What clamps a sensor's bulkhead fitting to a compressor panel? That's this part, 20,000 a year. The fitting's shank has a 1/2-20 UNF thread and reaches 20.7 mm beyond its head. Full thread begins 3.2 mm from the head. The panel between head and nut is 1.5 to 12 mm thick with a 13 mm hole.

The fitter already holds the head with an 11/16 in spanner and would like to carry only that size. A sideways knock on the sensor can tip the fitting in the panel with 7.3 N·m. The surroundings are oily and damp, from -40 to 100 °C, and the fitting is brass. It may be put on either way round.

The thinnest panel decides the height. With 1.5 mm of panel, a 4.8 mm nut reaches 6.3 mm from the head, and 3.1 mm of that is on full thread, or 2.4 turns. If the fitting tips about the nut's edge, 8.5 mm off axis, the thread pulls with 7300/8.5 = 860 N. Over those turns that shears the brass at roughly 15 MPa. On a 12 mm panel the whole nut is engaged.

It is drilled, tapped and parted from 11/16 in hex bar, the same spanner size as the head. I use C360 brass, which cuts freely and doesn't form a corroding pair with the fitting.

Both faces have the same 30° corner bevel and thread chamfer, so it can go on either way round. Each face is 17.1 mm across and bears on a ring 2 mm wide round the 13 mm hole.

The model, in build123d:

```python
"""Locknut."""

from math import radians, tan
from build123d import *

INCH = 25.4
EDGE = 0.2
UNF_D = INCH / 2
THREAD_SINK = 0.1
HEX_AF, HEX_CORNERS_D, HEX_BEVEL = INCH * 11 / 16, 19.7, 30
NUT_T = 4.8
FACE_D = HEX_AF - 2 * EDGE
BEVEL_L = (HEX_CORNERS_D - FACE_D) / 2 * tan(radians(HEX_BEVEL))


def section(corners, plane=Plane.XZ):
    """A closed outline; a third number rounds its corner."""
    with BuildSketch(plane) as sketch:
        with BuildLine():
            Polyline([c[:2] for c in corners], close=True)
        make_face()
        for x, y, radius in (c for c in corners if len(c) == 3):
            fillet(sketch.vertices().sort_by_distance((x, y, 0))[0], radius)
    return sketch.sketch


half = [(UNF_D / 2, THREAD_SINK * tan(radians(HEX_BEVEL))), (UNF_D / 2 + THREAD_SINK, 0), (FACE_D / 2, 0), (HEX_CORNERS_D / 2, BEVEL_L)]
with BuildPart() as nut:
    with BuildSketch():
        RegularPolygon(HEX_AF / 2, 6, major_radius=False)
    extrude(amount=NUT_T)
    revolve(section(half + [(r, NUT_T - z) for r, z in half[::-1]]), Axis.Z, mode=Mode.INTERSECT)

result = nut.part
```
